We need the pinion for one of a robot's wrist motors. It drives a wheel of module 2 with 63 teeth, 20° pressure angle, at a centre distance of 96 mm.

All lengths are from the motor's mounting face. The shaft is 24 mm in diameter; its shoulder is at 8 mm and its end at 45 mm, with an M8 thread in the end. Its key is 8 mm wide and stands 3 mm proud. The wheel's teeth lie between 33 and 47 mm. The motor is withdrawn with the pinion on it, through a bore of 76 mm.

Peak torque is 23 N m, in both directions, at up to 2,500 rpm in grease. Tooth flanks will not be ground after hardening, so allow for distortion. 800 a year.

The centre distance settles the teeth: at module 2, 96 mm needs 96 teeth in the pair, so the pinion has 33. It is 70 mm over the tips and passes the 76 mm bore with 3 mm all round.

At 23 N m the tooth force is 700 N, which gives roughly 70 MPa at the root. Wear decides the material, not strength: 16MnCr5, turned, hobbed and carburised. As the flanks stay as hardened, the teeth are cut 0.1 mm thin to leave room for growth. Only the bore is ground.

The toothed part is 16 mm wide and overlaps the wheel by 1 mm at each end, so small errors of position don't shorten the contact. Behind it a 38 mm hub reaches back to the shaft's shoulder. It leaves 3 mm of wall outside the keyway's corners. The pinion ends at 48 mm, 3 mm past the shaft, so a washer and bolt in the shaft's thread pull the gear against the shoulder and don't bottom on the shaft.

The part in build123d (millimetres):

```python
"""J6 pinion."""

from math import acos, atan2, cos, pi, radians, sin, tan
from types import SimpleNamespace as Sizes
from build123d import *

PX = (1, 0, 0)
PY = (0, 1, 0)
PZ = (0, 0, 1)
ORIGIN = (0, 0, 0)


def on(at, way=PZ, spin=0):
    """The plane at a point, facing one way, and turned by spin about it."""
    normal = Vector(way).normalized()
    across = Vector(PY if abs(normal.X) > 0.99 else PX)
    across = (across - normal * across.dot(normal)).rotate(Axis(ORIGIN, normal), spin)
    return Plane(at, x_dir=across, z_dir=normal)


def evenly(count, first=0):
    return [first + 360 / count * k for k in range(count)]


DRAFT = 1
SLIP = 0.04
LARGE = Sizes(name="AC servo motor 5.5 kW, 30 N m, 4000 rpm, with 90 V brake and absolute encoder", size=174, flange=18, length=215,
              spigot=114.3, pcd=200, screw=12, shaft=35, reach=75, key=Sizes(w=10, h=8, length=50, shaft=5, hub=3.3), kg=26)
SMALL = Sizes(name="AC servo motor 2.5 kW, 12 N m, 4000 rpm, with 90 V brake and absolute encoder", size=130, flange=14, length=172,
              spigot=110, pcd=145, screw=8, shaft=24, reach=45, key=Sizes(w=8, h=7, length=32, shaft=4, hub=3.3), kg=10)
SERVO = Sizes(spigot=5, shoulder=8, wall=8, corner=10, draw_tap=22, socket=24, signal=14, socket_height=8, power_back=92, signal_back=52)
J1_GEAR = Sizes(module=3, wheel=94, pinion=22, z=332, width=30, pilot=4, pcd=104, room=300, ceiling=368, backlash=0.15)
J1_MOTOR = (0, J1_GEAR.module * (J1_GEAR.wheel + J1_GEAR.pinion) / 2, 408)
SPUR = Sizes(module=2, centres=96, width=14, backlash=0.1)
SPURS = {"J4": Sizes(wheel=73, pinion=23, z=68, room=56, depth=97, angle=135, **vars(SPUR)),
         "J5": Sizes(wheel=68, pinion=28, z=50, room=66, depth=80, angle=45, **vars(SPUR)),
         "J6": Sizes(wheel=63, pinion=33, z=33, room=76, depth=63, angle=-45, **vars(SPUR))}


def arcs(corners):
    """A polygon's corners (u, v, radius), anticlockwise, as the circles (u, v, signed radius) that round them."""
    points, circles = [Vector(c[0], c[1]) for c in corners], []
    for k, corner in enumerate(corners):
        r = corner[2] if len(corner) > 2 else 0
        back, on_ = (points[k - 1] - points[k]).normalized(), (points[(k + 1) % len(points)] - points[k]).normalized()
        centre = points[k] + (back + on_).normalized() * (r / sin(acos(back.dot(on_)) / 2)) if r else points[k]
        circles.append((centre.X, centre.Y, r if on_.cross(back).Z > 0 else -r))
    return circles


def oblong(u0, u1, v0, v1, r=8):
    return arcs([(u0, v0, r), (u1, v0, r), (u1, v1, r), (u0, v1, r)])


def outline(circles, inset=0):
    """The face inside a taut line laid anticlockwise round circles (u, v, radius); a negative radius is a hollow."""
    circles = [(Vector(u, v), r - inset if r else 0) for u, v, r in circles]
    if len(circles) == 1:
        return Face(Wire.make_circle(circles[0][1], Plane(circles[0][0])))
    normals = []
    for (a, ra), (b, rb) in zip(circles, circles[1:] + circles[:1]):
        normals.append(atan2((b - a).Y, (b - a).X) - acos((ra - rb) / (b - a).length))
    point = lambda k, angle: circles[k % len(circles)][0] + Vector(cos(angle), sin(angle)) * circles[k % len(circles)][1]
    edges = []
    for k, (_, r) in enumerate(circles):
        start, end = normals[k - 1], normals[k]
        turn = (end - start) % (2 * pi) if r > 0 else -((start - end) % (2 * pi))
        if r:
            edges.append(Edge.make_three_point_arc(point(k, start), point(k, start + turn / 2), point(k, end)))
        edges.append(Edge.make_line(point(k, end), point(k + 1, end)))
    return Face(Wire(edges))


def section(axis, at):
    """The plane across an axis, with (y, z), (x, z) or (x, y) as its coordinates."""
    return {"X": Plane.YZ.offset(at), "Y": Plane.XZ.offset(-at), "Z": Plane.XY.offset(at)}[axis]


def prism(circles, axis, low, high, parting=None, inset=0, mode=Mode.ADD):
    """Extrudes an outline along an axis; with a parting, its sides are drafted away from there."""
    if parting is None:
        return extrude(section(axis, low) * outline(circles, inset), high - low, dir={"X": PX, "Y": PY, "Z": PZ}[axis], mode=mode)
    widest = min(max(parting, low), high)
    return loft([section(axis, at) * outline(circles, inset + abs(at - widest) * tan(radians(DRAFT))) for at in sorted({low, widest, high})], ruled=True, mode=mode)


def turned(profile, at=ORIGIN, way=PZ, mode=Mode.ADD):
    """Revolves a profile of (radius, height, corner radius) about an axis."""
    circles = arcs(profile)
    return revolve(on(at, way) * (Plane.XZ * outline(circles)), Axis(at, way), mode=mode)


def stepped(*steps, bore=0):
    """The profile of a shaft or ring from its steps (diameter, from, to), with a plain or stepped bore."""
    inner = bore if isinstance(bore, list) else [(bore, steps[0][1], steps[-1][2])]
    return [(d / 2, z) for d, *ends in steps for z in ends] + [(d / 2, z) for d, *ends in inner for z in ends][::-1]


def eased(profile, size=0.5):
    """The same profile with a lead-in chamfer on the corners of both end faces."""
    ends, out = (min(z for _, z in profile), max(z for _, z in profile)), []
    for k, (r, z) in enumerate(profile):
        sides = [Vector(profile[(k + step) % len(profile)]) - Vector(r, z) for step in (-1, 1)]
        if r and z in ends and min(side.length for side in sides) > 2.2 * size:
            out += [(r + size * side.normalized().X, z + size * side.normalized().Y) for side in sides]
        else:
            out.append((r, z))
    return out


def keyway(key, d, low, high):
    """Broaches a keyway, D10, through the +x side of a bore."""
    half = (key.w + SLIP) / 2
    prism(oblong(0, d / 2 + key.hub, -half, half, 0), "Z", low, high, mode=Mode.SUBTRACT)


def tip(module, teeth):
    return module * (teeth + 2)


def gap_flank(module, teeth, backlash, radii):
    """Points on one involute flank, 20 degrees, of a gap that lies on +x."""
    pitch = module * teeth / 2
    base = pitch * cos(radians(20))
    involute = lambda r: tan(acos(min(base / r, 1))) - acos(min(base / r, 1))
    half_gaps = [pi / 2 / teeth + backlash / 2 / pitch + involute(r) - involute(pitch) for r in radii]
    return [(r * cos(a), r * sin(a)) for r, a in zip(radii, half_gaps)]


def spur_teeth(module, teeth, low, high, backlash=SPUR.backlash):
    """Cuts involute gaps into a blank; a tooth stands on +x."""
    pitch = module * teeth / 2
    root, top = pitch - 1.25 * module, pitch + 1.15 * module
    foot = max(pitch * cos(radians(20)), root)
    flank = gap_flank(module, teeth, backlash, (root, foot, (foot + top) / 2 - module / 8, top))
    left, right = ([(x, side * y, low) for x, y in flank] for side in (1, -1))
    edges = [Edge.make_line(left[k], right[k]) for k in (0, 3)]
    for side in (left, right):
        edges += [Edge.make_three_point_arc(*side[1:])] + ([Edge.make_line(*side[:2])] if foot > root else [])
    gap = Solid.extrude(Face(Wire(edges)), (0, 0, high - low))
    add([gap.rotate(Axis.Z, a) for a in evenly(teeth, 180 / teeth)], mode=Mode.SUBTRACT)


PINIONS = {"J1": (LARGE, J1_GEAR, 52, J1_MOTOR[2] - J1_GEAR.z - J1_GEAR.width - 1, J1_MOTOR[2] - J1_GEAR.z + 1),
           **{axis: (SMALL, pair, 38, pair.z - 1, pair.z + pair.width + 1) for axis, pair in SPURS.items()}}


def pinion_profile(axis):
    motor, pair, hub, low, high = PINIONS[axis]
    return eased(stepped((hub, SERVO.shoulder, low), (tip(pair.module, pair.pinion), low, high), bore=motor.shaft))


axis = "J6"

motor, pair, _, low, high = PINIONS[axis]
with BuildPart() as gear:
    turned(pinion_profile(axis))
    spur_teeth(pair.module, pair.pinion, low, high, pair.backlash)
    keyway(motor.key, motor.shaft, SERVO.shoulder, high)

result = gear.part
```
